Mount a 24 V power supply on the upright electrics panel of a wafer machine, so that it can be changed from the panel's open side with nothing else taken off.
- Supply: 215 × 115 × 30, 0.76 kg. Its back has four M4 threads, 150 × 50 apart about its middle and only 4 deep.
- One short end carries the terminals. It faces a post 7.5 away that stands 30 out of the panel, and the wires must leave over this post.
- Room on the panel: 230 × 135, centred on the supply, between the post, a wiring duct and the motor drivers.
- Supply case and panel must be joined by bare metal, for the earth.
- Dry, inside a closed cabinet.
- 40 a year.

The supply's threads are in its back, where no screwdriver reaches once it hangs on the panel. So it gets a plate of its own: the two are screwed together on the bench, and the plate then goes onto four spacers 30 long, which bring the terminals out past the post.

The plate is laser-cut aluminium, 180 × 133, left bare so that it conducts. Four holes, 150 × 50 apart, match the supply. Four more, 100 × 124 apart, lie beside it: an M4 button head there clears the supply's side by 62 − 57.5 − 3.8 = 0.7, so these screws come out with the supply in place.

The thickness of 4 suits the shallow threads. Through plate and a 0.5 washer, an M4 × 8 screw goes 3.5 into the 4 available.

The model, in build123d:

```python
"""Supply plate."""

from dataclasses import dataclass
from build123d import *

X = Vector(1, 0, 0)
Y = Vector(0, 1, 0)
Z = Vector(0, 0, 1)
MID = Align.CENTER
MIN = Align.MIN
ABOVE = (MID, MID, MIN)
CUT = Mode.SUBTRACT


def row(count, pitch, middle=0):
    return [middle + (k - (count - 1) / 2) * pitch for k in range(count)]


FLAT = "Countersunk screw"
BUTTON = "Button screw"
CLEARANCE = {3: 3.4, 4: 4.5, 5: 5.5, 6: 6.6, 8: 9}
COUNTERBORE = {3: 6.5, 4: 8, 5: 10, 6: 11, 8: 17}
FLAT_HEAD = 2.24  # times the thread's diameter
WASHER_T = 0.5


@dataclass
class Bolts:
    """A set of like screws. The points lie on the face of the tapped piece, and way is where the screws point."""
    kind: str
    d: int
    length: float
    grip: float  # what is clamped under the head
    way: Vector
    points: list
    sink: float = 0  # depth of the counterbore
    through: float = 0  # thickness of a piece that is tapped right through


POST = 30
MOUNT_T = 4
SUPPLY_PLATE_SIZE = (180, 133)
SUPPLY_AT = Vector(-100, -98, POST)
SUPPLY_BOLTS = Bolts(BUTTON, 4, 8, MOUNT_T + WASHER_T, Z, [SUPPLY_AT + (x, y, MOUNT_T) for x in row(2, 150) for y in row(2, 50)])
SUPPLY_PLATE_BOLTS = Bolts(BUTTON, 4, 10, MOUNT_T, -Z, [SUPPLY_AT + (x, y, 0) for x in row(2, 100) for y in row(2, 124)])


def facing(point, way, x_dir=None):
    """A place whose z axis points along way."""
    return Plane(point, x_dir=x_dir or (Y if abs(Vector(way).X) > 0.5 else X), z_dir=way).location


def bore(points, way, d, depth):
    with Locations(*[facing(p, way) for p in points]):
        Cylinder(d / 2, depth, align=ABOVE, mode=CUT)


def clearance_holes(origin, *sets):
    for b in sets:
        seats = [p - origin - b.way * b.grip for p in b.points]
        bore(seats, b.way, CLEARANCE[b.d], b.grip)
        if b.sink:
            bore(seats, -b.way, COUNTERBORE[b.d], b.sink)
        if b.kind == FLAT:
            with Locations(*[facing(p, b.way) for p in seats]):
                Cone(FLAT_HEAD * b.d / 2, b.d / 2, (FLAT_HEAD - 1) * b.d / 2, align=ABOVE, mode=CUT)


with BuildPart() as plate:
    with BuildSketch():
        RectangleRounded(*SUPPLY_PLATE_SIZE, 5)
    extrude(amount=MOUNT_T)
    clearance_holes(SUPPLY_AT, SUPPLY_BOLTS, SUPPLY_PLATE_BOLTS)

result = plate.part
```
